On site, a fitter joins the thin refrigerant line to an air conditioner's coil with a flare nut. This part is the coil's side of that joint.

- Site line: 6.35 mm copper with a 45° flare. Its nut is threaded 7/16-20 UNF and reaches 11 mm back from the part's nose.
- Coil side: a copper pipe 6 mm across with a 0.8 mm wall, joined for good in the factory.
- R32 at up to 4.15 MPa, with no leak.
- The nut is tightened to 18 N·m with two spanners, so that the copper pipe is not twisted.
- The passage is at least 4 mm wide.
- 200,000 a year.

The nose is a 45° cone that the nut presses the flare against, metal to metal. Behind it comes the 7/16-20 thread, with a relief at each end so that the nut runs home.

A 14 mm hexagon starts 14 mm from the nose, 3 mm clear of the nut, and takes the second spanner. The far end has a socket 6.1 mm wide and 8 mm deep. The 6 mm pipe is brazed in it with 0.05 mm all round for the filler.

The weakest section is the relief between thread and hexagon, 9.3 mm across with a 4.2 mm bore, which the full 18 N·m twists. The shear is 18,000 × 4.65 / 707 mm⁴ = 118 MPa. Brass CW617N shears at about 210 MPa. It also turns cleanly, and the part comes complete off a lathe from hexagon bar or a forged blank.

The part in CadQuery (millimetres):

```python
"""Liquid union."""

import math
import cadquery as cq

UNION_L = 30
LIQUID = dict(tail=6, thread=11.11, flats=14, bore=4.2)  # SAE flare 7/16-20 UNF


def union_outline(line):
    """(r, z) from the flare's nose up to the hexagon, and from the socket's end down to it."""
    r, nose, neck = line["thread"] / 2, line["bore"] / 2 + 0.6, line["tail"] / 2 + 2
    root = r - 0.9
    return ([(nose, 0), (root, root - nose), (root, 4), (r, 4.9), (r, 11.5), (root, 11.5), (root, 14)], [(neck - 0.5, UNION_L), (neck, UNION_L - 0.5), (neck, 21)])


line = LIQUID

low, high = union_outline(line)
bore, seat = line["bore"] / 2, line["tail"] / 2 + 0.05

body = (
    cq.Workplane("XZ")
    .polyline([(bore, 0), *low, *high[::-1], (bore, UNION_L)])
    .close()
    .revolve(360, (0, 0), (0, 1))
)
hexagon = (
    cq.Workplane("XY", origin=(0, 0, low[-1][1]))
    .polygon(6, line["flats"] / math.cos(math.radians(30)))
    .extrude(high[-1][1] - low[-1][1])
)
passage = cq.Workplane("XY").circle(bore).extrude(UNION_L)
socket = cq.Workplane("XY", origin=(0, 0, UNION_L)).circle(seat).extrude(-8)

result = body.union(hexagon).cut(passage).cut(socket)
```
